Clippings leave our mower at the rear under a hood, and stones may come with them. Close the gap between hood and ground.

Take the row of five M6 bolts in the hood's rear face as the datum. They are 90 mm apart, and the face is 406 mm wide. Its flat part ends 14 mm above the row, where the sheet bends. A steel strip, 400 × 20 × 3 mm and centred on the row, clamps your part from outside.

With the deck raised, the ground is 120 mm below the row, and the gap left may be 30 mm at most. With the deck fully lowered the ground is only 40 mm below, and the machine still has to drive over bumps and tufts. Storage goes down to -20 °C. One each, 150 a year.

The gap changes by 80 mm as the deck moves, so a rigid plate would dig in. A hanging rubber sheet closes the gap when the deck is high and trails behind when it is low. Natural rubber stays flexible at -20 °C.

The sheet is 5 mm thick and 406 mm wide, like the hood. It reaches 95 mm below the bolts, which leaves 25 mm to the ground. It ends 12 mm above them, so it lies wholly on the flat of the hood.

Four slits, 4 mm wide and 50 mm deep, make five fingers. One finger can climb over a tuft while the others stay down. The slits lie midway between the bolts and stop 45 mm below them, so the clamped band stays whole.

Laser cutting makes the outline, the slits and the five 6.6 mm holes in one go, without a die. How well it stops stones needs a test.

The model, in OpenSCAD:

```openscad
// Flap. Flat, with its row of bolts along x. Slits let each finger give by itself.

$fn = 96;

CLEAR_6 = 6.6;  // clearance hole
DECK_T = 3;
OUTLET_W = 400;
FLAP_T = 5;
FLAP_GAP = 25;
FLAP_SLIT = [4, 50];
FLAP_BOLTS = 5;
FLAP_PITCH = 90;
FLAP_BOLT_Z = 120;
FLAP_STRIP = [20, 3];
HOOD_W = OUTLET_W + 2 * DECK_T;
CORNER_R = 3;

module rounded_rectangle(w, h, r) {
    translate([-w / 2 + r, r])
        offset(r = r)
            square([w - 2 * r, h - 2 * r]);
}

// upright slot, centred, with its overall length
module slot(length, width) {
    hull()
        for (side = [-1, 1])
            translate([0, side * (length - width) / 2])
                circle(d = width);
}

// n places along x, centred
module row(n, pitch) {
    for (i = [0 : n - 1])
        translate([(i - (n - 1) / 2) * pitch, 0])
            children();
}

linear_extrude(height = FLAP_T)
    difference() {
        translate([0, FLAP_GAP - FLAP_BOLT_Z])
            difference() {
                rounded_rectangle(HOOD_W, FLAP_BOLT_Z - FLAP_GAP + FLAP_STRIP[0] / 2 + 2, CORNER_R);
                row(FLAP_BOLTS - 1, FLAP_PITCH)
                    slot(2 * FLAP_SLIT[1], FLAP_SLIT[0]);
            }
        row(FLAP_BOLTS, FLAP_PITCH)
            circle(d = CLEAR_6);
    }
```
